On a right-leg exoskeleton, a rope turns the shank's pulley. If the rope goes slack, its end ball must stay captive; this guard sees to that and closes the knee. Datum: knee axis; w outward from the rope's plane; angles from the shank's line toward the calf; mm.
- Pulley, fixed to the same shank: face w = −6, flange underside w = 4.2, ball track radius 37.6. Its eye, radius 40.4 to 44, −88° to −74°, is open toward the leg; the block round it reaches radius 46.
- Ball: 7.9 across, at radius 42, seated at −71.5°.
- Metal spar, w = −21.2 to −6: ring 38 across, a neck from it toward the tube that ends 33 from the axis, 27.8 wide there (above w = −8.6 it ends at 30), and four ears 9.8 across at radius 24, at −4°, −65°, −126° and −187°.
- Shank floor at w = −21.2, with a beam that starts at radius 56.5; tube 30 wide below w = −10.5.
- Thigh cup: bore radius 49.5, edge toward the leg at w = −9. Its open gap sweeps −88° to 117° and must stay covered.
- No working load. Ten a year.

Only a slack rope touches this piece, so it can be thin: sintered PA12, mostly 0.8 mm, with no tool to pay for.

A disc of radius 47.5 against the pulley's face is the floor of the ball's tunnel. A 1 mm wall on its edge, 46.5 inside, leaves 8.9 mm for the 7.9 mm ball and stops 0.2 mm under the flange. The wall runs from −92° to 119°, so it covers the cup's gap at both ends of the knee's travel.

A small tongue rises into the pulley's eye as far as w = −1.8 and shuts the rope in. Near the ball it is hollowed with 0.25 mm to spare, so that a taut rope pulls on the metal eye and not on nylon.

The disc is cut out round the spar's ring, neck and ears with 0.2 mm of room, and 3.2 mm at the neck's end, so the guard drops over the spar from outside and is glued there. Its side walls continue the shank's outline down to the floor.

The part in FreeCAD (millimetres):

```python
"""Right pulley guard.

X runs down the shank and Y toward the calf. The guard is drawn for the left leg, where Z is w, and mirrored at the end: in the result Z is -w.
"""

import math
import FreeCAD as App
import Part
from FreeCAD import Vector

SHANK_LEN = 238
ROPE_R = 42  # the rope's radius on the pulley
SHELL = 0.8
GLUE_GAP, PRINT_GAP = 0.1, 0.2  # a side, on machined faces and on sintered ones
MILL_CORNERS = (5.2, 3.2)  # inside corners, for cutters of 10 and 6
CUP_R = 55
PLATE_OUT, PLATE_IN = -10.5, -22
GUARD_R = 47.5
PLATE_HUB_R = 30
PLATE_ANGLES = (-123, 37)
PLATE_CORNER, NECK_R = 3, 10
SHROUD_ANGLES, SHROUD_T, SHROUD_PLAY = (-92, 119), 1, 0.2  # the outer wall of the tunnel in which the rope's ball runs
BEAM_W = 40
BEAM_START, BEAM_RAMP = 56.5, 11
SHANK_CUFF_START = 62
SHANK_TUBE = (30, 10)
SHANK_TUBE_WALL = 1
SHANK_TUBE_X = (33, SHANK_LEN - 2)
SPAR_RING_D = 38
EAR_D = 9.8
SPAR_TONGUE_W = SHANK_TUBE[0] - 2 * (SHANK_TUBE_WALL + GLUE_GAP)
ROPE_D = 3.2
DRUM_R = ROPE_R - ROPE_D / 2
PULLEY_FACE = -6
ROOF = 4.2
EYE_ANGLES = (-88, -74)
EYE_W = 3.6
BALL_SEAT_D, BALL_ANGLE = 8, -71.5
SPOKE_ANGLES = range(-4, -188, -61)  # the spar's ears stand at these angles
PULLEY_SCREW_R = 24
ORIGIN = (0, 0)
UP = Vector(0, 0, 1)


def polar(r, angle, centre=ORIGIN):
    return (centre[0] + r * math.cos(math.radians(angle)), centre[1] + r * math.sin(math.radians(angle)))


def asin(ratio):
    return math.degrees(math.asin(ratio))


def acos(ratio):
    return math.degrees(math.acos(ratio))


def outline(*arcs):
    """A face bounded by arcs (centre, radius, first angle, last angle) and the straight lines that join them.

    An arc of no radius is a sharp corner.
    """
    edges = []
    centre, r, first, last = arcs[-1]
    end = polar(r, last, centre)
    for centre, r, first, last in arcs:
        start = polar(r, first, centre)
        if math.dist(end, start) > 1e-6:
            edges.append(Part.makeLine(Vector(*end, 0), Vector(*start, 0)))
        if r > 0:
            edges.append(Part.makeCircle(r, Vector(*centre, 0), UP, min(first, last), max(first, last)))
        end = polar(r, last, centre)
    return Part.Face(Part.Wire(edges))


def prism(face, bottom, top):
    return face.translated(UP * bottom).extrude(UP * (top - bottom))


def ring_sector(inner, outer, first, last):
    return outline((ORIGIN, outer, first, last), (ORIGIN, inner, last, first))


SPAR_IN = PLATE_IN + SHELL


def plate_outline(inset=0):
    first, last = PLATE_ANGLES[0] + 360, PLATE_ANGLES[1]
    half, end = BEAM_W / 2, SHANK_CUFF_START + 1 - inset
    neck = asin((half + NECK_R) / (CUP_R + NECK_R))
    corner = asin(PLATE_CORNER / (CUP_R - PLATE_CORNER))
    hub_first = asin((half + NECK_R) / (PLATE_HUB_R + NECK_R))
    hub_last = first - asin(NECK_R / (PLATE_HUB_R + NECK_R))
    return outline(
        ((end, inset - half), 0, 0, 0),
        ((end, half - inset), 0, 0, 0),
        (polar(CUP_R + NECK_R, neck), NECK_R + inset, 270, neck + 180),
        (ORIGIN, CUP_R - inset, neck, last - corner),
        (polar(CUP_R - PLATE_CORNER, last - corner), PLATE_CORNER - inset, last - corner, last + 90),
        ((half / math.tan(math.radians(last)), half), inset, last + 270, 270),
        (polar(PLATE_HUB_R + NECK_R, hub_first), NECK_R + inset, 270, hub_first + 180),
        (ORIGIN, PLATE_HUB_R - inset, hub_first, hub_last),
        (polar(PLATE_HUB_R + NECK_R, hub_last), NECK_R + inset, hub_last + 180, first + 90),
        (polar(CUP_R - PLATE_CORNER, first + corner), PLATE_CORNER - inset, first - 90, first + corner),
        (ORIGIN, CUP_R - inset, first + corner, 360 - neck),
        (polar(CUP_R + NECK_R, -neck), NECK_R + inset, 180 - neck, 90),
    )


def spar_outline(gap):
    """The spar's ring, neck and ears, with round inside corners as a cutter leaves them, and a gap all round."""
    half, root = SPAR_TONGUE_W / 2, SHANK_TUBE_X[0]
    ring, ear, mill = SPAR_RING_D / 2, EAR_D / 2, MILL_CORNERS[1]
    shoulder = polar(ring, 80)
    slope = math.degrees(math.atan2(shoulder[1] - half, root - shoulder[0]))
    side = ring * math.cos(math.radians(80 - (90 - slope)))  # from the axis to the neck's sides
    turn = 90 - slope - acos((side + mill) / (ring + mill))
    swing = asin((ear + mill) / (ring + mill))

    arcs = [
        ((root, -half), gap, slope - 90, 0),
        ((root, half), gap, 0, 90 - slope),
        (polar(ring + mill, turn), mill - gap, 270 - slope, turn + 180),
    ]
    start = turn
    angles = [a + 360 for a in reversed(SPOKE_ANGLES[1:])]  # the first ear lies within the neck
    for a in angles:
        tip = polar(PULLEY_SCREW_R, a)
        arcs.append((ORIGIN, ring + gap, start, a - swing))
        arcs.append((polar(ring + mill, a - swing), mill - gap, a - swing + 180, a + 90))
        if a != angles[-1]:
            arcs.append((tip, ear + gap, a - 90, a + 90))
            arcs.append((polar(ring + mill, a + swing), mill - gap, a + 270, a + swing + 180))
            start = a + swing
        else:  # the last ear's tip runs into the neck
            reach = PULLEY_SCREW_R * math.cos(math.radians(a - (270 + slope)))
            lean = 270 + slope + acos((side + mill - reach) / (ear + mill))
            arcs.append((tip, ear + gap, a - 90, lean))
            arcs.append((polar(ear + mill, lean, tip), mill - gap, lean + 180, 450 + slope))
    return outline(*arcs)


def plate_body(inset=0):
    plan = plate_outline(inset)
    low = prism(plan, SPAR_IN, PLATE_OUT - inset)
    high = prism(plan, SPAR_IN, PULLEY_FACE - inset)
    high = high.common(Part.makeCylinder(GUARD_R - inset, CUP_R, Vector(0, 0, SPAR_IN)))
    return low.fuse(high).removeSplitter()


def make_left_pulley_guard():
    """The plate's walls, and the disc that closes the cup; it comes down over the spar."""
    guard = plate_body().cut(plate_body(SHELL))
    guard = guard.common(Part.makeCylinder(BEAM_START - PRINT_GAP, CUP_R, Vector(0, 0, SPAR_IN)))

    width = SHANK_TUBE[0] + 2 * PRINT_GAP
    corner = Vector(GUARD_R - 2 * BEAM_RAMP, -width / 2, PLATE_OUT + PRINT_GAP - CUP_R)
    guard = guard.cut(Part.makeBox(CUP_R, width, CUP_R, corner))

    # the disc is the floor of the rope's channel
    guard = guard.fuse(Part.makeCylinder(GUARD_R, SHELL, Vector(0, 0, PULLEY_FACE - SHELL)))
    guard = guard.cut(prism(spar_outline(PRINT_GAP), PLATE_IN, PULLEY_FACE + 1))

    shroud = prism(ring_sector(GUARD_R - SHROUD_T, GUARD_R, *SHROUD_ANGLES), PULLEY_FACE, ROOF - SHROUD_PLAY)
    # a tongue closes the pulley's eye
    tongue = prism(ring_sector(DRUM_R + PRINT_GAP, DRUM_R + EYE_W - PRINT_GAP, *EYE_ANGLES), PULLEY_FACE, -EYE_W / 2)
    guard = guard.multiFuse([shroud, tongue]).removeSplitter()

    return guard.cut(Part.makeSphere(BALL_SEAT_D / 2 + SHROUD_PLAY, Vector(*polar(ROPE_R, BALL_ANGLE), 0)))


piece = make_left_pulley_guard()

result = piece.mirror(Vector(0, 0, 0), UP)
Part.show(result)
```
